A short rod joins a sliding nut in a robot's palm to the crank of a finger, which bends and also spreads sideways.

- It connects two hardened steel balls, 4.97 mm in diameter, with centres 14.5 mm apart. Each ball is bonded on its own 2.5 mm pin.
- The finger's ball has a neck of 3.2 mm diameter on both sides. There the rod must tilt 25 degrees out of square to the pin.
- The nut's ball is cut to 4 mm wide and sits in a slot of 4.1 mm; 9 degrees are enough.
- It pulls 225 N in normal work, and 750 N when the bent finger is pushed open from outside.
- Play at the balls shows at the fingertip, so it must stay at a few hundredths.
- 400 a year. No standard rod end is this small.

The tilt sets the thickness. At 2 mm, the rim of the eye meets the ball's neck after 26 degrees; at 2.4 mm it would do so at 21, short of the 25 needed.

The eye has to close round the ball on both sides, so I make it from a metal that can be formed cold and runs well on hard steel: phosphor bronze, nickelled. The rod is milled flat with each seat open on top, inside a lip 0.5 mm wide and about 0.1 mm high. With the ball in, the lip is swaged over it, to a seat of 5 mm with 0.03 mm of play.

The eyes have a radius of 3.4 mm, which leaves about 1 mm of wall on each side. At 750 N these 3.9 mm² carry 190 MPa. The bar between the eyes is 3 mm wide and sees 750 / 6 = 125 MPa. Soft phosphor bronze yields at 150 to 200 MPa, so the eyes could stretch. The rod must be milled from half-hard bronze, which yields at 280 or more and still lets the low lip be swaged.

The model, in OpenSCAD:

```openscad
/*
Base rod, as swaged. With swaged = false it is drawn as milled: each seat is open on top, inside a lip of the metal that then closes over the ball.
*/

$fn = 96;
eps = 0.01;

BALL_JOINT_SEAT = 5;
BALL_JOINT_EYE = 3.4;
BALL_JOINT_LIP = 0.5;
LINK_THICK = 2;
BASE_ROD = 14.5;
NECK_R = 2;
BALL_ROD_WIDE = 3;

swaged = true;

half = LINK_THICK / 2;
r = BALL_JOINT_SEAT / 2;
lip = pow(half, 3) / 3 / (pow(r + BALL_JOINT_LIP, 2) - r * r);

module link_outline() {
    offset(r = -NECK_R) offset(delta = NECK_R) {
        for (x = [0, BASE_ROD])
            translate([x, 0]) circle(BALL_JOINT_EYE);
        translate([0, -BALL_ROD_WIDE / 2]) square([BASE_ROD, BALL_ROD_WIDE]);
    }
}

module rod() {
    difference() {
        union() {
            translate([0, 0, -half])
                linear_extrude(LINK_THICK) link_outline();
            if (!swaged)
                for (x = [0, BASE_ROD])
                    translate([x, 0, 0]) cylinder(r = r + BALL_JOINT_LIP, h = half + lip);
        }
        for (x = [0, BASE_ROD])
            translate([x, 0, 0]) {
                sphere(r);
                if (!swaged)
                    cylinder(r = r, h = half + lip + eps);
            }
    }
}

rod();
```
